This plate closes the body of a small racing quadcopter and carries its battery. Datum: the craft's centre, x sideways, y aft. 1,500 a year.

- Rests on 5 mm posts with M3 threads at (±17.25, -55), (±17.25, -21.5) and (±14.5, 71).
- Side walls 1.5 mm thick, centred on x = ±20.75, send up tabs 8 mm long and 1.5 mm high at y = -34 and 60. A rear wall does the same at (0, 76).
- Ahead of y = -59.5 the side walls rise past the plate.
- Battery 75 x 35 mm, centred on y = 15.5, pressing or pulling with 14 N.
- Two straps, 20 x 1.5 mm, pass down through the plate at x = ±18.6, centred on y = -0.5 and 28.5.
- Propeller tips pass 24.5 mm from the centreline, just above.
- Outdoor use, damp.

Pressing, 14 N gives 3 MPa between the walls in a 1.5 mm sheet. Pulling, only the posts hold it, 92 mm apart lengthwise: 230 N mm, or 15 MPa at a strap slot. Phenolic laminate of that thickness is ample, stands damp, and ends flush with the wall tabs. It is routed.

The plate is 43 mm wide. A tab slot, 1.7 mm wide for easy entry, reaches x = 21.6, which would break through the edge, so the plate widens to 46 mm around each side slot and leaves 1.4 mm outside it. That is still inside the propeller tips. The front edge stops at y = -59.3, 0.2 mm behind the walls' step.

The strap slots are 22 x 1.8 mm. Their inner edges lie 35.4 mm apart, so the straps rise close against the battery's sides. The plate also has two cross slots, four 7 mm holes and four 2.2 mm holes.

CAD program (build123d, mm):

```python
"""Top plate."""

import math
from build123d import *

SIDES = (1, -1)
TOP_T = 1.5
WALL_T = 1.5
HALF_W = 21.5
EAR_W = 23
TAIL_Y = 81.5
TAIL_R = 11
STEP_Y = -59.5  # the top plate starts here, and the walls rise ahead of it
WALL_X = HALF_W - WALL_T / 2
REAR_WALL_Y = 76
TAB_L = 8
TAB_PLAY = 0.2
MID_TAB_Y = -34
TAIL_TAB_Y = 60
POST_X = 17.25
DECK_POST_Y = -55
MID_POST_Y = -21.5
DECK_POSTS = [(s * POST_X, DECK_POST_Y) for s in SIDES]
TOP_POSTS = [(s * x, y) for x, y in ((POST_X, MID_POST_Y), (14.5, 71)) for s in SIDES]
M3_HOLE, M2_HOLE = 3.2, 2.2
STRAP_YS, STRAP_W, STRAP_T, STRAP_X = (-0.5, 28.5), 20, 1.5, 18.6


def rounded(corners):
    """A face through (x, y, radius) corners."""
    points, bends = [Vector(c[:2]) for c in corners], []
    for k, (p, (*_, r)) in enumerate(zip(points, corners)):
        back, on = (points[k - 1] - p).normalized(), (points[(k + 1) % len(points)] - p).normalized()
        half = math.radians(back.get_angle(on)) / 2
        reach = r / math.tan(half)
        bends.append((p + back * reach, p + (back + on).normalized() * (r / math.sin(half) - r), p + on * reach) if r else (p,))
    arcs = [Edge.make_three_point_arc(*b) for b in bends if len(b) == 3]
    lines = [Edge.make_line(a[-1], b[0]) for a, b in zip(bends, bends[1:] + bends[:1]) if (a[-1] - b[0]).length > 1e-6]
    face = Face(Wire(arcs + lines))
    return face if face.normal_at().Z > 0 else -face


def both_sides(half):
    """Corners of the +x half, followed by their mirror images."""
    return half + [(-x, y, r) for x, y, r in reversed(half)]


def ear(y, half=6):
    """Corners of the widening that encloses a tab's slot, going aft."""
    return [(HALF_W, y - half - 2, 2), (EAR_W, y - half, 2), (EAR_W, y + half, 2), (HALF_W, y + half + 2, 2)]


def tab_slots(ys, rear=False):
    """The slots for the walls' tabs."""
    length, width = TAB_L + WALL_T - TAB_PLAY, WALL_T + TAB_PLAY
    slots = [Location((s * WALL_X, y), 90) for s in SIDES for y in ys] + [Location((0, REAR_WALL_Y))] * rear
    with BuildSketch(mode=Mode.PRIVATE) as sketch:
        with Locations(slots):
            SlotOverall(length, width)
    return sketch.sketch_local


half = [(HALF_W, STEP_Y + TAB_PLAY, 3), *ear(MID_TAB_Y), *ear(TAIL_TAB_Y), (HALF_W, TAIL_Y, TAIL_R)]
with BuildPart() as plate:
    with BuildSketch():
        add(rounded(both_sides(half)))
        add(tab_slots((MID_TAB_Y, TAIL_TAB_Y), rear=True), mode=Mode.SUBTRACT)
        with Locations((0, -23.3), (0, 55.3)):
            RectangleRounded(21, 4.5, 0.9, mode=Mode.SUBTRACT)
        with Locations((0, -51), (0, -38.5), (6, 70), (-6, 70)):
            Circle(3.5, mode=Mode.SUBTRACT)
        with Locations([(s * x, y) for x, y in ((14.5, -38), (17, 48)) for s in SIDES]):
            Circle(M2_HOLE / 2, mode=Mode.SUBTRACT)
        with Locations([(s * STRAP_X, y) for s in SIDES for y in STRAP_YS]):
            SlotOverall(STRAP_W + 2, STRAP_T + 0.3, rotation=90, mode=Mode.SUBTRACT)
        with Locations(DECK_POSTS + TOP_POSTS):
            Circle(M3_HOLE / 2, mode=Mode.SUBTRACT)
    extrude(amount=TOP_T)

result = plate.part
```
